Two rails carry the loading deck of a delivery robot on its welded frame, one on each side, 600 a year. Take the ground under the middle of the robot as origin, x outward and y to the rear. The frame offers a flat flange at z 178, from x 129 to 158 and y -95 to 210, with M6 threads at x 148 and y -75, 75 and 190. The deck's underside is at z 207, it reaches to y ±350, and its M5 screws come down at x 135, y ±175.

The frame can be 2 mm out sideways and 1 mm lengthways, while the deck's holes are exact. A board tray that reaches x 120.5 must lift out between the rails, and all screws are tightened from above. At worst 1,000 N stands on the deck's front end, half of it on each rail.

Flange and deck leave 29 mm, which a channel of 3 mm S235, open outward, fills with two folds. Its web stands at x 124, so the board tray passes. The top flange is only 19 mm wide and ends at x 143, which lets a key come down to the frame screws at x 148. The foot is 34 mm wide.

The rail is 600 mm long and so overhangs the frame by 205 mm at the front. 500 N at the deck's end, 255 mm ahead of the frame, gives 128 N m and about 76 MPa in the top flange, against 235 MPa.

Clinch nuts for the deck go in 6.4 mm holes at the exact positions. These holes start only 1.8 mm from the bend. Cut in the blank, they would be pulled oval by the folding and the nuts wouldn't hold, so they are drilled after folding. The nuts are then pressed in from inside the channel, where the flanges leave 23 mm for nut and anvil. The foot has 12 x 9 mm slots, which let the rail shift 3 mm either way across the robot and 1.5 mm along it. Slots at y ±75 and ±190 make the pattern symmetrical, so the same piece, turned round, serves the other side.

CAD program (build123d, mm):

```python
"""Deck beam."""

from build123d import *

SIDES = (1, -1)
FRAME_T = 3
CLINCH = {3: (4.2, 6.3, 1.5), 4: (5.4, 7.9, 2), 5: (6.4, 8.7, 2), 6: (8.7, 11, 4)}  # clinch nuts: hole, body, height
PLAY_SLOT = {4: (8.5, 6), 6: (12, 9)}  # what is screwed across the welded frame has 2.25 or 3 of play each way, under a thick washer
RIM_Z = 178
DECK_TOP = 213
MAT_T = 3
DECK_Z = DECK_TOP - MAT_T - FRAME_T  # underside of the deck plate
DECK_SCREWS = [(s * 135, e * 175) for s in SIDES for e in (-1, 1)]
BEAM_L, BEAM_X, BEAM_TOP_W, BEAM_FOOT_W = 600, 124, 19, 34  # the board tray lifts out between the beams
BEAM_SCREW_X, BEAM_SCREWS_Y = 148, (-75, 75, 190)
TOWER_TOP = RIM_Z
FLANGE_X = BEAM_X + BEAM_FOOT_W


def beside(points, d):
    """The same polyline, d to its left."""
    ways = [(Vector(b) - Vector(a)).normalized() for a, b in zip(points, points[1:])]
    normals = [Vector(-w.Y, w.X) for w in ways]
    return [tuple(Vector(p) + (m + n) * (d / (1 + m.dot(n))))[:2] for p, m, n in zip(points, [normals[0], *normals], [*normals, normals[-1]])]


def strip(points, t, r=None):
    """Section of a sheet t thick that lies to the left of a polyline, bent at the inside radius r, or at one of r in each corner."""
    radii, other = r if isinstance(r, tuple) else [r or t] * len(points), beside(points, t)
    with BuildSketch() as section:
        Polygon(*points, *other[::-1], align=None)
        for before, corner, after, twin, r in zip(points, points[1:], points[2:], other[1:], radii):
            left = (Vector(corner) - Vector(before)).cross(Vector(after) - Vector(corner)).Z > 0
            fillet(section.vertices().sort_by_distance(corner)[0], r + t if left else r)
            fillet(section.vertices().sort_by_distance(twin)[0], r if left else r + t)
    return section.sketch


with BuildPart() as beam:
    extrude(Plane.XZ * strip([(BEAM_X + BEAM_TOP_W, DECK_Z), (BEAM_X, DECK_Z), (BEAM_X, TOWER_TOP), (FLANGE_X, TOWER_TOP)], FRAME_T), amount=BEAM_L / 2, both=True)
    with Locations(*[(x, y, DECK_Z) for x, y in DECK_SCREWS if x > 0]):
        Hole(CLINCH[5][0] / 2, FRAME_T)  # drilled after folding, not cut in the blank: the bend is only 1.8 away
    with BuildSketch(Plane.XY.offset(TOWER_TOP)):
        with Locations(*{(BEAM_SCREW_X, e * y) for y in BEAM_SCREWS_Y for e in SIDES}):  # one pattern serves both sides
            SlotOverall(*PLAY_SLOT[6])
    extrude(amount=FRAME_T, mode=Mode.SUBTRACT)

result = beam.part
```
